Zero is the motor's flange face; positive runs to the rear. The shaft carries an eight-pole rotor and drives the customer's machine at up to 3000 rpm.

- Output: 35 mm, +0.01 to 0, from -79 to -3; keyway 10 wide, 5 deep, 60 long, open at the end; M12 thread, 25 deep.
- Lip seal for 45 mm, 0.5 to 7.5, pushed on from the front.
- Bearing 6209, bore 45, 11 to 30. It also comes from the front and fixes the shaft both ways, with a 1.75 mm retaining ring before it.
- Rotor core: bore 50.04, 48 to 152, with a 4 mm ring at each end and a 10 x 8 x 100 key; core and rings go on from the rear.
- Bearing 6206, bore 30, 188 to 204.
- A 30 mm hole in the bracket, 207 to 213.
- Encoder: 9 mm taper bore, 1 in 10, from 218, drawn on by an M4 screw.

Loads: 71.1 N m; 1470 N across at the front end; 490 N along. 10,000 a year.

Everything that runs true here shares one axis, so the shaft is turned from C45 and its seats and taper are ground between 60° centres at the mouths of the two end threads.

Diameters fall away from a 54 mm collar between 30 and 44. Its front face stops the bearing, its rear face the rotor's first ring. Behind the 50 mm core seat come a 37 mm shank, which is the rear bearing's shoulder, the 30 mm journal, and a 24 mm neck that clears the bracket's hole by 3 mm.

The seal's land is 44.95 mm, so the front bearing slides over it before it meets its tight journal of 45.012. The land is hardened against wear, and a 3 mm lead-in from 41.6 saves the lip.

The highest plain bending stress is at the 35 mm shoulder: 1470 N x 76 mm / 4209 mm³ = 27 MPa, which C45 carries easily. Both keyways are 10 mm wide, so one cutter mills them.

The part in build123d (millimetres):

```python
"""Shaft. Its keyways face -y."""

from functools import cache
from math import radians, tan
from build123d import *

LEAD_IN = 0.5
FRONT_BEARING, FRONT_BEARING_AT = (45, 85, 19), 11  # 6209-2RS
REAR_BEARING, REAR_BEARING_AT = (30, 62, 16), 188  # 6206-2RS
JOURNAL_GRIP = 0.012
KEEPER_AT = FRONT_BEARING_AT + FRONT_BEARING[2]
SNAP_GROOVE_D = 42.5
SNAP_GROOVE_W = 1.85
STACK_AT = 48
STACK_L = 104
CORE_SEAT = 50
BALANCE_T = 4
SHAFT_D, SHAFT_OUT, SHOULDER_AT, SEAL_LAND = 35.005, 79, -3, 44.95
KEY_W = 10
KEY_H = 8
KEY_DEPTH = 5
KEYWAY_L = 60
END_THREAD, END_THREAD_L, END_CENTRE = 12, 25, 14.5
SEAL_LEAD_IN = (41.6, 3)  # DIN 3760
COLLAR_D, REAR_SHANK_D, NECK_D, CORE_KEY_L, RELIEF = 54, 37, 24, 100, 0.6
STUB_AT, STUB_L, STUB_THREAD, STUB_CENTRE = 216, 13, 4, 5.6
TAPER_D, TAPER, TAPER_AT = 9, 0.1, STUB_AT + 2
THREADS = {3: (0.5, 2.5, 3.4), 4: (0.7, 3.3, 4.5), 8: (1.25, 6.8, 9), 12: (1.75, 10.2, 13.5)}
STUB_THREAD_L = 8.5


def slope(angle):
    return tan(radians(angle))


def outline(*corners, on=Plane.XY):
    """A closed sketch through corners (u, v); a third number rounds that corner."""
    with BuildSketch(on) as sketch:
        with BuildLine():
            Polyline(*[c[:2] for c in corners], close=True)
        make_face()
        for u, v, radius in (c for c in corners if len(c) > 2):
            fillet(sketch.vertices().sort_by_distance((u, v, 0))[0], radius)
    return sketch.sketch


def section(*corners):
    """Half of a round piece's section, through (radius, z)."""
    return outline(*corners, on=Plane.XZ)


def drilled_depth(size, length):
    """How deep the tap drill goes for a thread of that length."""
    return length + 1.5 * THREADS[size][0]


def tapped(size, length):
    """The section of a blind tapped hole, from its mouth down: the thread, and the drilled end with its point."""
    core, depth = THREADS[size][1] / 2, drilled_depth(size, length)
    return section((0, 0), (size / 2, 0), (size / 2, -length), (core, -length), (core, -depth), (0, -depth - core / slope(70)))


@cache
def tapped_hole(size, length):
    with BuildPart() as hole:
        revolve(tapped(size, length), Axis.Z)
    return hole.part


def taper_r(z):
    return (TAPER_D - TAPER * (z - TAPER_AT)) / 2


FRONT_JOURNAL, REAR_JOURNAL = FRONT_BEARING[0] + JOURNAL_GRIP, REAR_BEARING[0] + JOURNAL_GRIP
SNAP_AT, COLLAR_END, SEAT_END = FRONT_BEARING_AT - SNAP_GROOVE_W, STACK_AT - BALANCE_T, STACK_AT + STACK_L + BALANCE_T + 2
JOURNAL_END, STUB_END = REAR_BEARING_AT + REAR_BEARING[2] + 1, STUB_AT + STUB_L
SHAFT_FRONT = [(SHAFT_D / 2 - LEAD_IN, -SHAFT_OUT), (SHAFT_D / 2, LEAD_IN - SHAFT_OUT), (SHAFT_D / 2, SHOULDER_AT), (SEAL_LEAD_IN[0] / 2, SHOULDER_AT), (SEAL_LAND / 2, SHOULDER_AT + SEAL_LEAD_IN[1]),
               (SEAL_LAND / 2, FRONT_BEARING_AT - 1), (FRONT_JOURNAL / 2, FRONT_BEARING_AT - 0.5), (FRONT_JOURNAL / 2, KEEPER_AT),
               (COLLAR_D / 2 - LEAD_IN, KEEPER_AT), (COLLAR_D / 2, KEEPER_AT + LEAD_IN), (COLLAR_D / 2, COLLAR_END)]
STUB = [(taper_r(z), z) for z in (STUB_END - 0.3, STUB_AT)]
SHAFT_REAR = [(STUB[0][0] - 0.3, STUB_END), *STUB, (NECK_D / 2 - LEAD_IN, STUB_AT), (NECK_D / 2, STUB_AT - LEAD_IN),
              (NECK_D / 2, JOURNAL_END), (REAR_JOURNAL / 2 - LEAD_IN, JOURNAL_END), (REAR_JOURNAL / 2, JOURNAL_END - 1), (REAR_JOURNAL / 2, REAR_BEARING_AT),
              (REAR_SHANK_D / 2, REAR_BEARING_AT), (REAR_SHANK_D / 2, SEAT_END), (CORE_SEAT / 2 - LEAD_IN, SEAT_END), (CORE_SEAT / 2, SEAT_END - 1), (CORE_SEAT / 2, COLLAR_END)]
FRONT_GROOVES = [(FRONT_JOURNAL, SNAP_GROOVE_D, SNAP_AT), (FRONT_JOURNAL, FRONT_BEARING[0] - RELIEF, KEEPER_AT - SNAP_GROOVE_W)]
REAR_GROOVES = [(REAR_JOURNAL, REAR_BEARING[0] - RELIEF, REAR_BEARING_AT)]
STACK_MIDDLE = STACK_AT + STACK_L / 2

with BuildPart() as shaft:
    revolve(section((0, -SHAFT_OUT), *SHAFT_FRONT, *SHAFT_REAR[::-1], (0, STUB_END)), Axis.Z)
    for outside, root, z in FRONT_GROOVES + REAR_GROOVES:
        revolve(section((root / 2, z), (outside, z), (outside, z + SNAP_GROOVE_W), (root / 2, z + SNAP_GROOVE_W)), Axis.Z, mode=Mode.SUBTRACT)
    for diameter, middle, length in ((SHAFT_D, -SHAFT_OUT, 2 * KEYWAY_L), (CORE_SEAT, STACK_MIDDLE, CORE_KEY_L)):
        with BuildSketch(Plane.XZ.offset(diameter / 2 - KEY_DEPTH)):
            with Locations((0, middle)):
                SlotOverall(length, KEY_W, rotation=90)
        extrude(amount=KEY_H, mode=Mode.SUBTRACT)
    for end, size, length, centre in ((Location((0, 0, -SHAFT_OUT), (180, 0, 0)), END_THREAD, END_THREAD_L, END_CENTRE), (Location((0, 0, STUB_END)), STUB_THREAD, STUB_THREAD_L, STUB_CENTRE)):
        with Locations(end):
            add(tapped_hole(size, length), mode=Mode.SUBTRACT)
            Cone(0, centre / 2, centre / 2 / slope(30), align=(Align.CENTER, Align.CENTER, Align.MAX), mode=Mode.SUBTRACT)

result = shaft.part
```
